A robot's wrist gear has a larger pilot than the motor bore in the joint's housing. A part between them must centre one on the other, and keep the gear's grease out of the motor. Datum: the housing's bulkhead face, z toward the motor.

- Housing: bore 50 H6, open from z 0 upward; eight M3 threads on a 64 mm circle.
- Motor: its coils begin at z 4 and must not be touched.
- Gear: flange 70 mm across, with its face at z −3, drilled to match the threads. Its 54 mm pilot bore is 1.7 mm deep, and a thin diaphragm lies behind. An O-ring, 57 mm in mean diameter, seals on the face.
- Shaft: 20 mm across, turning at 3,030 rpm, with a 20 × 28 × 4 mm radial seal.
- Torque up to 28 N m.
- Need: 1,500 a year.

Two pilots on opposite faces and a seal seat between them, all on one axis: that is a turned disc. 6061-T6 bar is strong enough, because the plate is only squeezed between gear and housing.

The flange is 70 mm across and 3 mm thick. On the motor side a 50 mm spigot stands 3 mm high and ends 1 mm short of the coils. On the gear side a 54 mm pilot stands 1.2 mm high, which leaves 0.5 mm to the diaphragm. The face outside it stays flat for the O-ring.

The seal is 4 mm wide, more than the flange alone could hold. Its 28 mm seat uses the spigot's height too, and ends on a shoulder with a 23 mm hole, so the shaft passes with 1.5 mm to spare.

Eight 3.4 mm holes let the gear's own screws pass. At 2.5 kN each they hold 8 × 2.5 × 0.15 × 32 = 96 N m by friction, well above 28.

The part in CadQuery (millimetres):

```python
"""Small adapter plate. The housing's bulkhead face, z 0 in the brief, lies at z -16.5 here; z points toward the motor in both."""

import cadquery as cq

LEAD = 0.5  # lead-in chamfer

out = 44  # to the output end
gear_count = 8
gear_r = 35
gear_circle = 32
race_h = 13
spline_h = 8
flex_h = 2.5
pilot_r = 27
plate = 3
stator_r = 25
seal = (10, 14, 4)  # shaft radius, outer radius, width
clearance = 3.4

race = -out + spline_h
flex = race + 1 + race_h
adapter = flex + flex_h
floor = adapter + plate

gear_start = 45 + 180 / gear_count  # angle of the gear's first screw: half a pitch past 45 degrees
bore_r = seal[0] + 1.5

result = (
    cq.Workplane("XY", origin=(0, 0, adapter))
    .circle(gear_r).extrude(plate)
    .faces("<Z").edges().chamfer(0.3)
    .faces(">Z").edges().chamfer(LEAD)
    # pilot
    .faces("<Z").workplane()
    .circle(pilot_r).extrude(1.2)
    .faces("<Z").edges().chamfer(0.3)
    # stator's spigot, with the seal's seat
    .faces(">Z").workplane()
    .circle(stator_r).extrude(plate)
    .faces(">Z").workplane()
    .cboreHole(2 * bore_r, 2 * seal[1], seal[2])
    .faces(">Z").edges().chamfer(LEAD)
    # gear screws
    .copyWorkplane(cq.Workplane("XY", origin=(0, 0, floor)))
    .polarArray(gear_circle, gear_start, 360, gear_count)
    .hole(clearance)
)
```
